Pens parked in a plotter's rack stand loosely in wide notches and could lean out forward. A strip on the rack's upper bar has to keep each one in place, yet let a gripper push it in and pull it out.

- Seat: a rebate 285 mm long, 14 mm wide and 2 mm deep, open at the front; the strip must lie flush.
- Twelve barrels of 8 mm. Their centres start 17.5 mm from the left end, at a pitch of 21.7 mm, 5.5 mm behind the front edge.
- The notches below are 8.8 mm wide and open to the front.
- Passing force under 1 N, since the gripper holds the pen with only 4 N.
- 25 a year, dry indoor use.

A rigid snap would need close tolerances to stay under 1 N, so the strip is foam and its own softness sets the force. It comes as self-adhesive sheet 2 mm thick, the depth of the rebate, and is laser-cut in one pass. At 25 strips a year a cutting die wouldn't pay.

Each place is an 8.6 mm hole, which leaves a parked barrel 0.3 mm free all round. The throat in front of it is 7.4 mm wide, so an 8 mm barrel pushes each lip aside by 0.3 mm. The lips overhang the wider notch below by 0.7 mm and are free to give. Their front corners are rounded at R2.5 to lead the pen in. Behind each hole 4.2 mm of foam joins the strip.

The part in build123d (millimetres):

```python
"""Rack liner. Self-adhesive foam. Its lips keep a pen from leaning out, and let it pass with about 0.3 N.

x = 0 is the left end. The front edge lies at y = -22 and the back edge at y = -8."""

from build123d import *

RACK_L = 285
RACK_DEPTH = 22
PLACES, PLACE_PITCH, PLACE_1, PLACE_Y = 12, 21.7, 17.5, 16.5
PEN_SEAT = 8.6
LINER_W = 14
LINER_T = 2
LINER_R = 2.5
THROAT = 7.4


def rectangle(u0, u1, v0, v1, r=0, mode=Mode.ADD):
    """A rectangle by its edges, in the open sketch."""
    with Locations(((u0 + u1) / 2, (v0 + v1) / 2)):
        RectangleRounded(abs(u1 - u0), abs(v1 - v0), r, mode=mode) if r else Rectangle(abs(u1 - u0), abs(v1 - v0), mode=mode)


NOTCHES = [(PLACE_1 + k * PLACE_PITCH, -PLACE_Y) for k in range(PLACES)]

with BuildPart() as part:
    with BuildSketch() as outline:
        rectangle(0, RACK_L, -RACK_DEPTH, LINER_W - RACK_DEPTH)
        with Locations(NOTCHES):
            Circle(PEN_SEAT / 2, mode=Mode.SUBTRACT)
            Rectangle(THROAT, RACK_DEPTH - PLACE_Y, align=(Align.CENTER, Align.MAX), mode=Mode.SUBTRACT)
        fillet(outline.vertices().group_by(Axis.Y)[0].sort_by(Axis.X)[1:-1], LINER_R)
    extrude(amount=LINER_T)

result = part.part
```
